The deck carries all equipment between two track units. Datum: rear cross tube's axis, centre line; x forward, y sideways, in mm.

Saddles, 47.9 long in x and 25 wide, clamp the tubes at x 0 and 600, y ±108, with M8 bolts. They stand 26.5 above the tube axis; the deck's top must be at 33. Steering puts 1 kN along x on each side, all of it through the rear tube: the front one floats 1.5 either way along x in the track units' sockets.

On top:
- power box, M6 at 155 ± 110, ±73; its floor needs water cooling
- mast, M6 at 475 ± 12, ±17
- boom, M8 at 555, 0
- boom bracket, 55 long, at 710: M6 at ±36, M8 at ±78
- lifting eyes, M12 at −45 and 555, ±100
- payload, 200 kg: M8 every 50 from 65 to 515, ±100
- cable grommets for 70 × 46 slots at 450, ±62
- anode, M6 at 655, 75

Salt water; twelve a year.

One flat plate takes every hole pattern. I choose 9.53 mm 6061-T6, laser cut to 835 × 250 mm, with the holes drilled and tapped in a jig and the whole hard anodised, except the anode's thread and a 30 mm seat round it. These are masked, as the zinc protects the deck only where it touches bare metal.

Two windows, each 125 × 110 mm, let water reach the power box's floor. They also set the weakest section, at x 265, where window, payload threads and box screws leave 111 mm of width. With all 200 kg there, the moment is 2 kN × 265 × 335 / 600 = 296 N·m, or 176 MPa, under two thirds of yield.

Bolts alone would have to hold the steering force by friction. Instead I mill a pocket 3 mm deep and 48 mm long under the deck for each saddle. The 1 kN a side then bears on one wall of the rear pocket, 25 × 3 mm, at about 13 MPa. The pockets run out at the deck's edge, and their 7.5 mm inner corners lie clear of the saddles. The same 3 mm brings the deck's top to its height.

CAD program (build123d, mm):

```python
"""Deck. Here x starts 135 behind the rear tube's axis, and z = 0 is the deck's top, 33 above that axis."""

from build123d import *

CLEAR = {3: 3.4, 4: 4.5, 5: 5.5, 6: 6.6, 8: 9, 10: 11, 12: 13.5}
CROSS_X = (135, 735)
DECK_X = (65, 900)
DECK_W = 250
DECK_T = 9.53
LIFT_EYES = [(x, y) for x in (90, 690) for y in (-100, 100)]  # round the centre of gravity; either pair takes a towing bridle
SADDLE_L, SADDLE_W, SADDLE_SINK, SEAT_R = 48, 25, 3, 7.5  # the upper saddles sit in pockets under the deck, which take the steering forces
SADDLE_Y = 108
CABLE_HOLE = (585, 62)
CABLE_SLOT = (70, 46)
DECK_ANODE = (790, 75)
POWER_X = 290
POWER_FEET = [(x, y) for x in (-110, 110) for y in (-73, 73)]
MAST_X = 610
FOOT_SCREWS = [(x, y) for x in (-12, 12) for y in (-17, 17)]
BRACKET_X = (845, 1280)
BRACKET_BOLT = 36
HEEL_X = 690
PORTAL_Y = 78
DOWN = (Align.CENTER, Align.CENTER, Align.MAX)
X = Vector(1, 0, 0)
Z = Vector(0, 0, 1)
BOTH = (-1, 1)


def facing(at, way, x=None):
    return Location(Plane(at, x_dir=x, z_dir=way))


def level(points, z, way=Z):
    return [facing((x, y, z), way, X) for x, y in points]


def drill(places, d, depth):
    with Locations(*places):
        Cylinder(d / 2, depth, align=DOWN, mode=Mode.SUBTRACT)


def panel(x0, x1, y0, y1, r=0, mode=Mode.ADD):
    with Locations(((x0 + x1) / 2, (y0 + y1) / 2)):
        RectangleRounded(x1 - x0, y1 - y0, r, mode=mode) if r else Rectangle(x1 - x0, y1 - y0, mode=mode)


SADDLES = [(x, k * SADDLE_Y) for x in CROSS_X for k in BOTH]
SADDLE_SEATS = [(x - SADDLE_L / 2, x + SADDLE_L / 2, *sorted((k * (SADDLE_Y - SADDLE_W / 2 - SEAT_R), k * (DECK_W / 2 + 2 * SEAT_R)))) for x in CROSS_X for k in BOTH]

bolts = SADDLES + [(HEEL_X, 0)] + [(BRACKET_X[0], k * PORTAL_Y) for k in BOTH]
screws = [(POWER_X + x, y) for x, y in POWER_FEET] + [(MAST_X + x, y) for x, y in FOOT_SCREWS] + [(BRACKET_X[0], k * BRACKET_BOLT) for k in BOTH]
with BuildPart() as deck:
    with BuildSketch():
        panel(*DECK_X, -DECK_W / 2, DECK_W / 2, 20)
        for x0, x1 in ((165, 290), (310, 435)):  # water cools the power box from below
            panel(x0, x1, -55, 55, 15, Mode.SUBTRACT)
        with Locations(*[(CABLE_HOLE[0], k * CABLE_HOLE[1]) for k in BOTH]):  # a plug passes
            SlotOverall(*CABLE_SLOT, mode=Mode.SUBTRACT)
    extrude(amount=-DECK_T)
    with BuildSketch(Plane.XY.offset(-DECK_T)):
        for seat in SADDLE_SEATS:
            panel(*seat, SEAT_R)
    extrude(amount=SADDLE_SINK, mode=Mode.SUBTRACT)
    drill(level(bolts, 0), CLEAR[8], DECK_T)
    drill(level(screws, 0), CLEAR[6], DECK_T)
    drill(level([DECK_ANODE], 0), 6, DECK_T)
    drill(level(LIFT_EYES, 0), 12, DECK_T)
    drill(level([(x, k * 100) for x in range(200, 651, 50) for k in BOTH], 0), 8, DECK_T)  # payload grid

result = deck.part
```
